When a lift's carriage has risen 1,212 mm in its column, two stops on its rear fins must meet blocks in the column and carry the column up with them. Measured from the carriage's foot, the stop's top face must stand at 653 mm, and a guide roller on the same fin reaches up to 550 mm. The fin is aluminium, 12 mm thick, with a flat side 36 mm wide; above 615 mm that side is cut back by 4 mm and the fin tapers away. The column's wall runs 18 mm outside the flat, and its track is 41 mm deep. The block covers the zone from 2 to 18 mm off the flat, and the front 30 mm of the track's depth. Each stop pushes up with about 3 kN, after a light knock at every lift. Yearly need: 3,000.

Three kilonewtons on a contact of roughly 14 × 24 mm is only about 9 MPa, so aluminium 6061 will do, sawn from 16 × 30 mm bar. The 16 mm thickness leaves 2 mm to the passing wall.

The length comes from the heights: 100 mm reaches from 3 mm above the roller up to 653 mm. The top 38 mm stand beyond the fin's full thickness, so both screws sit lower, one at mid-length and one 35 mm below it, where there are 12 mm of metal to thread into. They go in from outside through 9 mm holes. The countersinks open to 23.9 mm, which sinks the M8 heads 3 mm below the face, clear of the wall, and lets a 25 mm screw fill the fin's thread exactly.

The part in FreeCAD (millimetres):

```python
"""Up stop, about its middle, which stands 603 mm above the carriage's foot; Z is up and +X faces the column's wall."""

import FreeCAD as App
import Part
from FreeCAD import Vector

STOP_W = 16
STOP_D = 30
UP_STOP_H, UP_STOP_SCREWS = 100, (-35, 0)  # on the carriage's fins; they meet the upper stop blocks and lift the column
UP_STOP_SUNK = 3  # their screws go in from outside, and lie this deep, so that the thread fills the fin

result = Part.makeBox(STOP_W, STOP_D, UP_STOP_H, Vector(-STOP_W / 2, -STOP_D / 2, -UP_STOP_H / 2))
upright = [e for e in result.Edges if e.BoundBox.ZLength > UP_STOP_H / 2]
result = result.makeFillet(2, upright)

sink_r = (17.9 + 2 * UP_STOP_SUNK) / 2
for z in UP_STOP_SCREWS:
    outside = Vector(STOP_W / 2, 0, z)
    result = result.cut(Part.makeCylinder(9 / 2, STOP_W, outside, Vector(-1, 0, 0)))
    result = result.cut(Part.makeCone(sink_r, 0, sink_r, outside, Vector(-1, 0, 0)))  # 90 degree countersink

Part.show(result)
```
